Behind a toy robot's smoked visor sits the piece you'll design. It carries the visor, hides the electronics and keeps the eyes' dots of light apart.

Datum: the helmet's centre; "ahead" is toward the face.
- Visor: inner radius 43.5, outline 86 x 67, cemented to you. The helmet's ledge behind has radius 42.1.
- Helmet: four cups of 4.9 at 16.5 either side, 24.5 up and down, with seats 23 ahead; 2.2 mm screws from behind.
- Eyes: two light guides centred 15.5 either side, each with 3 x 3 pipes at 4.7 pitch, 3.0 across at their tips and 3.2 at their roots, on a web 14.9 square whose front is 30.9 ahead.
- Eye board: front face 28.5 ahead, screws on the centre line 15.5 up and 9.5 down.
- Microphone in a rubber boot, 9.6 across, 3.5 long, front 34.5 ahead, 20.3 down, behind three visor holes of 1.5 at 3.3 pitch.

Presses of 20 N; 100,000 a year.

Visor and ledge leave a gap of 1.4, so the mask is a dome 1.33 thick that fills it. A press on the visor then goes through the dome into the ledge. Black ABS stops stray light, and a two-plate mould makes it, because everything behind the dome points straight back.

Each eye has a solid block with nine tunnels. They are 3.3 at the front and widen backward for draft. At least 1.2 mm of black plastic stays between them, and 0.65 at the small funnels that lead the pipes in, so one lit dot does not light the next.

Four bosses of 4.4 stand in the helmet's cups, and two of 4.5 carry the eye board. The microphone's pocket is about 0.3 smaller than its rubber boot, which holds it without glue. Three holes of 1.8 allow for some shift against the visor's 1.5. The sides are cut flat at 40.8, where the gate's stub stays clear of the visor.

CAD program (CadQuery, mm):

```python
"""Eye mask. Black, behind the whole visor, which it carries: one tunnel for each light pipe, bosses for helmet and eye board, and the microphone's pocket."""

import math
import cadquery as cq

DRAFT, RIB_DRAFT = 1.0, 0.6  # degrees, on walls; on ribs, bosses and bores
PILOT_D, CLEAR_D, BOSS_D = 1.75, 2.4, 4.5
HEAD_R = 45
VISOR_EDGE = [(0, 32.7), (16, 31.5), (30.5, 25.6), (39.6, 15), (42.9, 0), (41.6, -10.5), (37.6, -20), (30.5, -27.8), (17, -32.8), (0, -34.2)]  # x, z
MASK_R = 43.45
LEDGE_R = 42.1
MASK_FLAT_X = 40.8  # a flat for the gate
MASK_SCREWS = [(x, z) for x in (-16.5, 16.5) for z in (-24.5, 24.5)]
MASK_SEAT_Y = -23
EYE_X, EYE_PITCH, PIPE_D = 15.5, 4.7, 3
EYE_DOTS = [(hand * EYE_X + i * EYE_PITCH, k * EYE_PITCH) for hand in (-1, 1) for k in (1, 0, -1) for i in (-1, 0, 1)]
EYE_BOARD_Y = -28.5
EYE_SCREWS = [(0, -9.5), (0, 15.5)]
GUIDE_W = 14.9
GUIDE_T = 1.2
GUIDE_FOOT = (1.6, 1.2)
TUNNEL_D, TUNNEL_Y = PIPE_D + 0.2, EYE_BOARD_Y - GUIDE_FOOT[1] - GUIDE_T
MIC_Z, MIC_HOLE_D, MIC_HOLE_PITCH = -20.3, 1.5, 3.3
MIC_BOOT_D = 9.6
MIC_BOOT_L = 3.5
MIC_SEAT_Y = -34.5


def slope(degrees):
    return math.tan(math.radians(degrees))


def cones(points, y0, d0, y1, d1):
    """A cone along Y at each x, z: d0 across at y0, d1 across at y1."""
    way = cq.Vector(0, math.copysign(1, y1 - y0), 0)
    solids = [cq.Solid.makeCone(d0 / 2, d1 / 2, abs(y1 - y0), cq.Vector(x, y0, z), way) for x, z in points]
    return cq.Workplane().newObject(solids).combine()


def posts(points, tip, end, d, draft=RIB_DRAFT):
    """Bosses or bores, d across at their tip, which widen with draft towards their end."""
    return cones(points, tip, d, end, d + 2 * abs(end - tip) * slope(draft))


def pilots(points, mouth, depth):
    """Tapping screws' holes, which narrow with draft, with a lead-in."""
    bores = posts(points, mouth, mouth - depth, PILOT_D + 0.05, -RIB_DRAFT)
    return bores.union(cones(points, mouth, CLEAR_D, mouth - 0.45, PILOT_D - 0.2))


def ball(radius):
    """A sphere for use on the -Y side: its seam lies on the other."""
    return cq.Workplane().sphere(radius).rotate((0, 0, 0), (0, 0, 1), 90)


def visor_cone(more=0.0):
    """The cone from the helmet's centre through the visor's edge, opened by more degrees."""
    outline = VISOR_EDGE + [(-x, z) for x, z in VISOR_EDGE[-2:0:-1]]
    rays = [(math.atan2(z, x), math.asin(math.hypot(x, z) / HEAD_R) + math.radians(more)) for x, z in outline]
    edge = cq.Edge.makeSpline([cq.Vector(polar * math.cos(turn), polar * math.sin(turn), 0) for turn, polar in rays], periodic=True)
    ways = []
    for k in range(40):
        p = edge.positionAt(k / 40)
        spread = math.tan(p.Length) / p.Length
        ways.append(cq.Vector(p.x * spread, -1, p.y * spread))
    wires = [
        cq.Wire.assembleEdges([cq.Edge.makeSpline([w * y for w in ways], periodic=True, parameters=list(range(41)))])
        for y in (6, HEAD_R + 2)
    ]
    return cq.Workplane(obj=cq.Solid.makeLoft(wires, True))


mic = [(0, MIC_Z)]

guide_end_w = GUIDE_W + 2 * 14 * slope(RIB_DRAFT)
fittings = (
    cq.Workplane("ZX", origin=(0, TUNNEL_Y - 14, 0))
    .pushPoints([(0, -EYE_X), (0, EYE_X)])
    .rect(guide_end_w, guide_end_w)
    .extrude(14, taper=RIB_DRAFT)
    .union(posts(EYE_SCREWS, EYE_BOARD_Y, EYE_BOARD_Y - 16, BOSS_D))
    .union(posts(MASK_SCREWS, MASK_SEAT_Y, MASK_SEAT_Y - 16, BOSS_D - 0.1))
    .union(posts(mic, MIC_SEAT_Y + MIC_BOOT_L, MIC_SEAT_Y + MIC_BOOT_L - 14, MIC_BOOT_D + 2, DRAFT))
    .intersect(ball(MASK_R - 0.6))
)

mic_holes = (
    cq.Workplane("XZ", origin=(0, 10 - HEAD_R, MIC_Z))
    .rarray(MIC_HOLE_PITCH, 1, 3, 1)
    .circle((MIC_HOLE_D + 0.3) / 2)
    .extrude(10)
)

mask = (
    ball(MASK_R)
    .cut(ball(LEDGE_R + 0.02))
    .intersect(visor_cone(-0.25))
    .intersect(cq.Workplane().box(2 * MASK_FLAT_X, 400, 400))
    .union(fittings)
    .cut(posts(EYE_DOTS, -HEAD_R, TUNNEL_Y, TUNNEL_D))
    .cut(cones(EYE_DOTS, TUNNEL_Y, TUNNEL_D + 0.85, TUNNEL_Y - 0.4, TUNNEL_D + 0.05))
    .cut(pilots(MASK_SCREWS, MASK_SEAT_Y, 7))
    .cut(pilots(EYE_SCREWS, EYE_BOARD_Y, 14).intersect(ball(LEDGE_R)))
    .cut(posts(mic, MIC_SEAT_Y, MIC_SEAT_Y + MIC_BOOT_L + 1, MIC_BOOT_D - 0.35, DRAFT))
    .cut(posts(mic, -HEAD_R, MIC_SEAT_Y + 1, MIC_BOOT_D - 1.7, DRAFT).intersect(ball(LEDGE_R + 0.2)))
    .cut(mic_holes)
)

result = mask
```
